A removable deck cover is a 10 mm steel plate resting on two ledges, 840 mm apart. It needs stiffening from below, by three equal members that run from ledge to ledge, 300 mm apart. Design one of them.

The payload presses on the cover with 20 kPa, so each member carries 6 N/mm over the 840 mm span. It must drop between the ledges freely when a crane lowers the cover, without careful aiming. A frame beam passes 88 mm below the cover's underside, and nothing may touch it. The space below is dusty but dry. Each cart has two covers and so six members; plan for 360 a year.

The moment at mid-span is 6 x 840² / 8 = 0.53 kN·m. An upright flat of 10 x 80 mm has a section modulus of 10.7 cm³, so even without help from the cover it stays at 50 MPa. Welded to the plate it will see less. The 80 mm depth leaves 8 mm above the frame beam.

Laser-cut S235 plate suits this better than bar, because the ends can be shaped in the same cut. The bending moment falls to nothing at the ledges, so the rib tapers from 80 to 40 mm over the last 120 mm at each end. That saves a little weight, and the slopes lead the cover into the hatch.

The rib is 826 mm long, which leaves 7 mm to each ledge. The cover plate alone bridges that gap. Its top edge is straight, for the weld.

The part in FreeCAD (millimetres):

```python
"""Cover rib, drawn upside down: Y counts downward from the cover's underside, and the long edge at Y = 0 is the top one, which is welded."""

import FreeCAD as App
import Part
from FreeCAD import Vector

COVER_RIB_L = 826
COVER_RIB_H = 80
PLATE_T = 10  # the rib's thickness


def mirrored(half):
    """The points of a right half, and then those of the left."""
    return [*half, *[(-x, y) for x, y in reversed(half)]]


points = mirrored([(COVER_RIB_L / 2, 0), (COVER_RIB_L / 2, COVER_RIB_H / 2), (COVER_RIB_L / 2 - 120, COVER_RIB_H)])
outline = Part.makePolygon([Vector(x, y, 0) for x, y in [*points, points[0]]])
rib = Part.Face(outline).extrude(Vector(0, 0, PLATE_T))

result = rib
Part.show(result)
```
